Each side of a mobile robot has a see-saw made of two upright steel plates, 8 and 10 mm thick, which carry a drive wheel and a castor. Design the tie that makes the two plates one stiff piece. Two ties per see-saw, one design for both places; 400 a year.

Measured from the pivot axis, rearward and up:
- The plates' facing sides are 29 mm apart. Both plates span heights -16 to +36 and reach at least 56 mm rearward.
- A fixed pivot block stands between them, up to height +14 and 22.5 mm rearward.
- Its screws lie 16 mm ahead of and behind the axis. Their heads are 10 mm across, reach height +20, and go in from above with the ties in place.
- The tyre's front is 60 mm rearward.
- The see-saw swings 2° each way.
- The tyre's load, up to 900 N at 110 mm from the axis, enters one plate and must reach the other.

The ties must pass 900 N × 0.11 m = 99 N m from plate to plate. I use two flat pieces set as an angle: one lies over the pivot block, the other stands behind it, in front of the tyre. Together they resist twist both ways, which one flat plate wouldn't.

Each is laser-cut S355, 29 × 46 × 8 mm, welded to both plates. The standing one is about 52 mm from the pivot and takes some 1.9 kN. Over half the gap that bends it with 28 N m, only 10 MPa, so the thickness is there for stiffness and sound fillet welds.

The 46 mm length lets the standing piece reach from the plates' lower edge to the top of the lying one. The lying one starts 2 mm behind the axis, which leaves the front screw open. Over the rear screw it has a 12 mm hole that the 10 mm head drops through. The standing piece doesn't need the hole, but keeping it makes all four pieces the same.

CAD program (FreeCAD, mm):

```python
"""Rocker yoke. About its rear edge. Two tie cheek to carrier, as an angle: one lies over the pivot block, and one stands behind it."""

import FreeCAD as App
import Part
from FreeCAD import Vector

PIVOT_Y = -110
CHEEK_X = 155
CHEEK_T = 8
CARRIER_X = 192
ROCKER_GAP = CARRIER_X - CHEEK_X - CHEEK_T
YOKE_T = 8
YOKE_L = 46
YOKE_Y = -62
YOKE_HOLE = 12
TRUNNION_PITCH = 32

yoke = Part.makeBox(ROCKER_GAP, YOKE_L, YOKE_T, Vector(-ROCKER_GAP / 2, -YOKE_L, 0))
hole = Part.makeCylinder(
    YOKE_HOLE / 2, YOKE_T, Vector(0, PIVOT_Y + TRUNNION_PITCH / 2 - YOKE_Y, 0)
)  # over the pivot block's rear screw
yoke = yoke.cut(hole)

result = yoke
Part.show(result)
```
